Design the back and both cheeks of a hollow head, a 100 mm cube that rides on top of a balancing robot. Put the datum at the cube's centre, x across, y back, z up.

The other half is a folded strip of 0.5 mm card, 100 mm wide. It forms the face with its outside at y = −50, and the crown and chin with their outsides at z = ±50. Its edges are plain and lie over yours, so this piece must provide everything that joins them. The strip slides on from the front at assembly.

Nothing goes inside the head, and it carries only its own weight. Every gram up there counts. Make one a year.

The other half has plain edges, so this piece needs a glue tab on each edge that meets it: one above and one below the back, and three round each cheek, eight in all. Back, cheeks and tabs come from one sheet of 0.5 mm card, cut flat and creased.

The back is 98 mm wide between the cheek creases, which bring the cheeks out to x = ±50. Back and cheeks are 97 mm high. With their creases, the tabs lie just inside the crown and chin, and the strip slides over them from the front. The cheeks run forward far enough for their front tabs to sit behind the face.

The tabs are 7 mm wide and their ends are cut at 45 degrees. Where two meet in a corner, they clear each other and don't pile up, so the strip can lie flat on them.

CAD program (CadQuery, mm):

```python
"""Head back. The back and both cheeks of the head, lying on the back, with a tab on each free edge.

The origin here is the middle of the back's outer face, 50 mm behind the cube's centre: x runs across, y up the head and z forward to the face.
"""

import cadquery as cq

CARD = 0.5
FOLD = 0.5  # inside radius of a crease
CREASE = FOLD + CARD  # its outside radius
TAB_W, TAB_SHORT = 7, 2
HEAD = 100

# The plane of the card past a crease, seen from the flap's root: x out of the edge, z into the card.
BEYOND_CREASE = cq.Plane(origin=(CREASE, 0, CREASE), xDir=(0, 0, 1), normal=(-1, 0, 0))


def flap(root, length, width, taper):
    """A flap creased up from an edge, its ends drawn in by taper."""
    crease = (
        cq.Workplane("YZ")
        .center(0, CARD / 2)
        .rect(length, CARD)
        .revolve(90, (0, CREASE - CARD / 2), (-1, CREASE - CARD / 2))
    )
    card = (
        cq.Workplane(BEYOND_CREASE)
        .polyline([(0, -length / 2), (width, taper - length / 2), (width, length / 2 - taper), (0, length / 2)])
        .close()
        .extrude(CARD)
    )
    return crease.union(card).val().moved(root)


def edge_root(a, b):
    """The root of a flap on the edge a to b of an anticlockwise outline, and that edge's length."""
    a, b = cq.Vector(a), cq.Vector(b)
    plane = cq.Plane(origin=(a + b) * 0.5, xDir=(b - a).cross(cq.Vector(0, 0, 1)), normal=(0, 0, 1))
    return cq.Location(plane), (b - a).Length


x, y, cheek = HEAD / 2 - CREASE, HEAD / 2 - CARD - CREASE, HEAD - CARD - 2 * CREASE
head = cq.Workplane("XY").box(2 * x, 2 * y, CARD, centered=(True, True, False))
for way in (1, -1):
    root, _ = edge_root((way * x, way * y), (-way * x, way * y))
    head = head.union(flap(root, 2 * (x - TAB_SHORT), TAB_W, taper=TAB_W))
    root, length = edge_root((way * x, -way * y), (way * x, way * y))
    head = head.union(flap(root, length, cheek, taper=0))
    for a, b in (((0, -y), (cheek, -y)), ((cheek, -y), (cheek, y)), ((cheek, y), (0, y))):
        tab, length = edge_root(a, b)
        head = head.union(flap(root * cq.Location(BEYOND_CREASE) * tab, length - 2 * TAB_SHORT, TAB_W, taper=TAB_W))

result = head
```
